A damper's upper eye hangs on a fixed shaft between two walls and must stay in the middle. One spacer fills the gap on each side of it.

- The shaft is 20 mm in diameter; the walls are 220 mm apart.
- The damper's eye is 53 mm wide, and its inner bush is 25 mm in diameter at its end faces.
- The eye must remain free to turn, so the stack needs about 1 mm of end play in total.
- The spring's force goes straight from eye to shaft. The spacer feels only light sideways pushes.
- It must slide on by hand, in a place that gets wet and muddy.
- 80 a year.

Since no suspension load passes through it, this can be a plain length of tube. Two spacers share 220 - 53 - 1 = 166 mm, so each is 83 mm long.

I choose a stock tube of 25 mm with a 2 mm wall. Its outside matches the eye's bush, so the whole end face bears on it. Its 21 mm bore slides over the 20 mm shaft by hand, even with some dirt on it. No turning is needed: the tube is sawn to length, tumbled to remove the burrs and anodised against the wet. 6061-T6 is stiff enough for light side pushes and weighs a third of steel.

CAD program (build123d, mm):

```python
"""Damper sleeve."""

from build123d import *

TRACK_Y = 275
HULL_Y = 165
SPAN = 2 * (TRACK_Y - HULL_Y)
EYE_W = 53
SLEEVE_D, SLEEVE_WALL, SLEEVE_L = 25, 2, (SPAN - EYE_W - 1) / 2


def section(*corners):
    """Half the section of a round piece through (diameter, z) corners; a third number chamfers that corner."""
    points, spots = [], [Vector(c[0] / 2, c[1]) for c in corners]
    for k, corner in enumerate(corners):
        ways = [(spots[(k + step) % len(spots)] - spots[k]).normalized() for step in (-1, 1)]
        points += [spots[k] + way * corner[2] for way in ways] if len(corner) > 2 else [spots[k]]
    with BuildSketch(Plane.XZ) as half:
        Polygon(*[(p.X, p.Y) for p in points], align=None)
    return half.sketch


bore = SLEEVE_D - 2 * SLEEVE_WALL
d = SLEEVE_D
h = SLEEVE_L
edge = 0

edge = (edge,) if edge else ()
with BuildPart() as part:
    revolve(section((bore, 0, *edge), (d, 0, *edge), (d, h, *edge), (bore, h, *edge)), Axis.Z)

result = part.part
```
